A transformer's core stands on rubber pads so that its hum stays out of the case. The pads also insulate it, so it needs an earth connection that does not carry the hum across.

Datum: the top of the case's earth bar, at an M8 stud. The other end bolts with M8 to the underside of a steel foot, 115 mm above the datum and 69 mm behind the stud. A steel cross member begins 112 mm behind the stud; keep clear of it. There is free space in front.

The core moves by a few micrometres at 120 Hz for decades, and by a millimetre or two in transport. In a fault, 1.5 kA may flow for up to one second. Quantity: 400 a year.

Fault current sets the section, and hum sets its shape. For copper, 143 × 20 mm² = 2,860 A for one second, well above the 1.5 kA required. I make the 20 mm² as a wide, thin strip, 25 × 0.8 mm. A 10 × 2 mm bar of equal area would be six times as stiff.

A straight run between the bolts would still pull taut. The strap instead runs back past the upper bolt, rises and returns beneath the foot. This bow reaches 104 mm behind the stud, 8 mm short of the cross member. Bends of 25 mm inside radius spread the flexing over a long stretch of strip.

It is soft copper, laser cut and rolled to its bow. Annealed strip also settles easily if the two bolts are slightly out of place. Both ends are flat and have 9 mm holes for M8.

CAD program (FreeCAD, mm):

```python
"""Earth strap."""

import math
import FreeCAD as App
import Part
from FreeCAD import Vector

FRAME_T = 2  # sides and bottom screen
CORNER_R = 3
SCREEN_Z = 72
RAIL_TOP = 184
STACK = 110
LINER_T = 1
CLAMP_Y = STACK / 2 + LINER_T  # inner face of a clamp
PAD_T = 10
CLAMP_Z = RAIL_TOP + PAD_T
EARTH_Y = -160
EARTH_BAR = (110, 25, 5)
EARTH_TOP = SCREEN_Z + FRAME_T + EARTH_BAR[2]
STRAP_W, STRAP_T, STRAP_R = 25, 0.8, 25  # soft copper, 20 mm2
STRAP_BOLT_Y = -91  # in the foot of the front clamp
CLEAR = {6: 6.6, 8: 9, 10: 11}


def free_corners(plate, t):
    """The four corner edges of a folded plate that has no holes yet."""
    return [e for e in plate.Edges if isinstance(e.Curve, Part.Line) and math.isclose(e.Length, t, abs_tol=1e-5)]


def make_earth_strap():
    """Bridges the rubber pads in a soft bow that passes little hum. Origin in its lower hole, on the earth bar."""
    bow, bolt, z, end = -CLAMP_Y - EARTH_Y, STRAP_BOLT_Y - EARTH_Y, CLAMP_Z - EARTH_TOP, STRAP_W / 2
    outer_r = STRAP_R + STRAP_T
    bend_y = bow - outer_r  # axis of both bends

    def side(radius):
        """One face of the sheet in section, with its bend radius."""
        inset = outer_r - radius
        diagonal = radius * math.sqrt(0.5)
        start = Vector(-end, -end, inset)
        a = Vector(-end, bend_y, inset)
        ab = Vector(-end, bend_y + diagonal, outer_r - diagonal)
        b = Vector(-end, bow - inset, outer_r)
        c = Vector(-end, bow - inset, z - outer_r)
        cd = Vector(-end, bend_y + diagonal, z - outer_r + diagonal)
        d = Vector(-end, bend_y, z - inset)
        tip = Vector(-end, bolt - end, z - inset)
        edges = [
            Part.makeLine(start, a),
            Part.Arc(a, ab, b).toShape(),
            Part.makeLine(b, c),
            Part.Arc(c, cd, d).toShape(),
            Part.makeLine(d, tip),
        ]
        return start, tip, edges

    outer_start, outer_tip, outer = side(outer_r)
    inner_start, inner_tip, inner = side(STRAP_R)
    section = Part.Wire(
        outer + [Part.makeLine(outer_tip, inner_tip)] + inner[::-1] + [Part.makeLine(inner_start, outer_start)]
    )
    strap = Part.Face(section).extrude(Vector(STRAP_W, 0, 0))
    strap = strap.makeFillet(CORNER_R, free_corners(strap, STRAP_T))

    holes = [
        Part.makeCylinder(CLEAR[8] / 2, STRAP_T + 2, Vector(0, y, bottom - 1))
        for y, bottom in ((0, 0), (bolt, z - STRAP_T))
    ]
    return strap.cut(holes[0]).cut(holes[1])


result = make_earth_strap()
Part.show(result)
```
